The rod joins a scooter damper's piston to the eye on the swing arm and houses the needle that sets the return speed. Distances run from the eye end.
- Eye: M8 x 0.75 thread, with a 14 x 8 x 1 mm washer against a shoulder at 10.5 mm.
- From there to 50.5 mm it slides in a 10 mm guide bush, seal and wiper. In a hard top-out the bush reaches 47.1 mm.
- Piston stack: 6.1 mm bores, clamped between 50.5 and 63.5 mm by an M6 nut 5.2 mm high.
- Needle: 53.6 mm long, 4.48 mm thick as far as 8.2 mm, where its O-ring (3 x 1) seals, then 4.2 mm. Its 30 degree point closes a 2 mm opening at 49.4 mm.
- Oil entering sideways, between bush and piston, must leave through that opening.
- Loads: 6,000 N pull, 200 bar, road grit.
- Yearly need: 20,000.

Grit and a sliding seal call for a hard surface, and the two threaded ends for a tough core. The rod is 42CrMo4, turned and drilled, with the journal induction hardened, ground, hard chromed and polished to 9.94 mm.

The weakest section is the M6 end with its 2 mm bleed hole: 6,000 N / 17 mm² = 353 MPa, where the steel yields at about 750.

A 4.3 mm bore runs 49 mm deep, 11 diameters, and its drill point leaves the round edge on which the needle shuts. Only the first 10 mm is reamed to 4.5 mm, for the needle's O-ring. That stretch lies in the unhardened stud, where a reamer can hold a close fit.

Three 1.2 mm cross holes at 48.4 mm let the oil in just before the seat. Their countersunk mouths, 1.5 mm across, stay 0.55 mm clear of the guide bush even in a hard top-out.

The part in FreeCAD (millimetres):

```python
"""Rod."""

import FreeCAD as App
import Part
from FreeCAD import Vector
from math import cos, radians, sin, tan

EDGE = 0.3  # broken edges
POINT = tan(radians(20)) / 2  # length of a 140 degree drill point for each mm of diameter
RETAINER_T = 3.5
SPIGOT_L = 3
RETAINER_X = 23
RETAINER_L = RETAINER_T + SPIGOT_L
BODY_X = 51.5
HEAD_L = 14
CUSHION_T = 4.4
CUSHION_SQUEEZE = 0.4
BOSS_GAP = 0.6
BOSS_TO = HEAD_L + CUSHION_T - CUSHION_SQUEEZE - BOSS_GAP
PISTON_L = 7
SHIM_T = 0.15
CLAMP_T = 0.4
COMPRESSION_SHIMS, REBOUND_SHIMS = 2, 6  # about 350 N and 2,900 N at 0.5 m/s with the bleed shut
PLATE_T = 3
WASHER_T = 1
NUT_T = 5.2
STACK_X = BODY_X + BOSS_TO + BOSS_GAP
PISTON_X = STACK_X + PLATE_T + CLAMP_T + COMPRESSION_SHIMS * SHIM_T
REBOUND_X = PISTON_X + PISTON_L
WASHER_X = REBOUND_X + REBOUND_SHIMS * SHIM_T + CLAMP_T
NUT_X = WASHER_X + WASHER_T
ROD_SIZE = 10
ROD_D = ROD_SIZE - 0.06
ROD_X = 19
STUD_D = 8
POST_D = 6
STUD_L, JOURNAL_TO, ROD_L = RETAINER_X + RETAINER_L - ROD_X, STACK_X - ROD_X, NUT_X + NUT_T + 0.8 - ROD_X
ROD_BORE, ROD_DRILL, ROD_BORE_L = 4.5, 4.3, JOURNAL_TO - 1.5
ROD_REAM_L = 10  # the seat of the needle's O-ring lies in the soft stud, short of the hardened journal
BLEED_D, CROSS_HOLES, CROSS_D, CROSS_MOUTH, CROSS_AT = 2, 3, 1.2, 1.5, JOURNAL_TO - 2.1  # never reach the guide bush
CROSS_CLEAR = 0.005  # keeps the cross holes from touching the rim of the drill point


def land(d, z0, z1, first=0, last=0):
    """A stretch of outline at one diameter, with a chamfer at either end (negative in a bore)."""
    start = [(d - 2 * first, z0), (d, z0 + abs(first))] if first else [(d, z0)]
    return start + ([(d, z1 - abs(last)), (d - 2 * last, z1)] if last else [(d, z1)])


def turned(outside, inside=None):
    """The round solid between two outlines, or between one and the axis."""
    inside = inside or [(0, outside[0][1]), (0, outside[-1][1])]
    points = [Vector(d / 2, 0, z) for d, z in outside + inside[::-1]]
    face = Part.Face(Part.makePolygon(points + points[:1]))
    return face.revolve(Vector(0, 0, 0), Vector(0, 0, 1), 360)


def drilled(d, mouth, depth):
    """A blind hole with its drill point; a negative depth runs toward -z."""
    return turned([(d, mouth), (d, mouth + depth), (0, mouth + depth + d * POINT * depth / abs(depth))], [(0, mouth)])


ROD_OUTSIDE = (land(STUD_D, 0, STUD_L, 0.55) + [(ROD_D - 0.4, STUD_L)] + land(ROD_D, STUD_L + 0.6, JOURNAL_TO)
               + land(POST_D, JOURNAL_TO, ROD_L, 0, 0.7))

rod = turned(ROD_OUTSIDE, land(BLEED_D, 0, ROD_L))
rod = rod.cut(drilled(ROD_DRILL, 0, ROD_BORE_L))
rod = rod.cut(turned(land(ROD_BORE, 0, ROD_REAM_L, -EDGE)))
rod.rotate(Vector(0, 0, 0), Vector(0, 0, 1), 180)  # the seams of the round faces lie between the cross holes

# each countersink starts EDGE clear of the journal and is CROSS_MOUTH wide at its surface
CROSS_START = ROD_D / 2 + EDGE
for i in range(CROSS_HOLES):
    a = radians(360 / CROSS_HOLES * i)
    start = Vector(CROSS_START * cos(a), CROSS_START * sin(a), CROSS_AT - CROSS_CLEAR)
    inward = Vector(-cos(a), -sin(a), 0)
    sink_r = CROSS_MOUTH / 2 + EDGE
    hole = Part.makeCylinder(CROSS_D / 2, (ROD_D - BLEED_D) / 2 - 0.5 + EDGE, start, inward)
    sink = Part.makeCone(sink_r, 0, sink_r, start, inward)
    rod = rod.cut(hole.fuse(sink))

result = rod
Part.show(result)
```
